- This part carries an oil gutter on the end of a grinding machine's bed, and lets the oil through into the bed. One design must serve both ends.
- Datum: the gutter's underside and its middle, in mm.
- Gutter: a U of 2 mm steel sheet, 60 wide, 28 high and 464 long. It stands straight out from the bed.
- Bed: a flat, vertical iron face that ends 33 in front of the middle. It has two M8 threads, 35 below the datum and 16 to each side.
- The bed's drain, 8 in diameter, lies 7 above the datum and 20 behind the middle. Seen from outside, that is on opposite sides at the two ends.
- Load: gutter and oil weigh at most 12 N, centred 235 from the bed.
- Environment: way oil and some coolant.
- Number: 120 a year.

One flat plate can do all of this, so I laser-cut it from 6 mm S235. The gutter is then welded to it, and both are coated together.

The plate is 60 wide like the gutter, and reaches from 4 above the gutter's walls to 52 below its floor. The screw holes lie 35 below, where a key passes under the gutter.

The load gives 12 × 0.235 = 2.8 N m. The plate tips about its lower edge, 17 below the screws, so they share a pull of 2800 / 17 = 165 N. Across the two 9 mm holes 42 mm of width remain, and the stress is 2800 / (42 × 6² / 6) = 11 MPa.

There are two drain holes of 8, 20 to each side of the middle. At either end of the bed one of them meets the drain, and the bed's face covers the other. Their lower edge is only 1 above the gutter's inside floor, so little oil stays behind.

Both screws lie 42 below the drain holes, so nothing presses the plate to the bed there, and without a seal oil creeps out behind it and drips on the floor. So a 2 mm bead of oil-resistant sealant goes round each drain hole, on the bed's side, before the plate is screwed on. It runs 3 from the hole's edge, midway to the plate's side, and what squeezes into the drain is wiped out before it sets.

The model, in FreeCAD:

```python
"""Gutter foot."""

import FreeCAD as App
import Part
from FreeCAD import Vector

RIGHT = Vector(1, 0, 0)
SIDES = (-1, 1)
CLEARANCE = {4: 4.5, 5: 5.5, 6: 6.6, 8: 9, 10: 11, 12: 13.5, 16: 17.5, 20: 22, 24: 26}

GUTTER_WIDTH = 60
GUTTER_HEIGHT = 28
GUTTER_FOOT = 6
GUTTER_DRAINS, GUTTER_DRAIN_D = [Vector(0, s * 20, 7) for s in SIDES], 8  # the rear one of each gutter leads into the bed; sealant goes round both
GUTTER_SCREWS, GUTTER_SCREW_D = [Vector(0, y, -35) for y in (-16, 16)], 8


def rounds(points, way, d, length):
    return [Part.makeCylinder(d / 2, length, p, way) for p in points]


foot = Part.makeBox(GUTTER_FOOT, GUTTER_WIDTH, GUTTER_HEIGHT + 4 + 52, Vector(0, -GUTTER_WIDTH / 2, -52))
foot = foot.makeFillet(3, [e for e in foot.Edges if abs(e.BoundBox.XLength - GUTTER_FOOT) < 0.01])

drains = rounds(GUTTER_DRAINS, RIGHT, GUTTER_DRAIN_D, GUTTER_FOOT)
clear_holes = rounds(GUTTER_SCREWS, RIGHT, CLEARANCE[GUTTER_SCREW_D], GUTTER_FOOT)
foot = foot.cut(drains + clear_holes)

result = foot
Part.show(result)
```
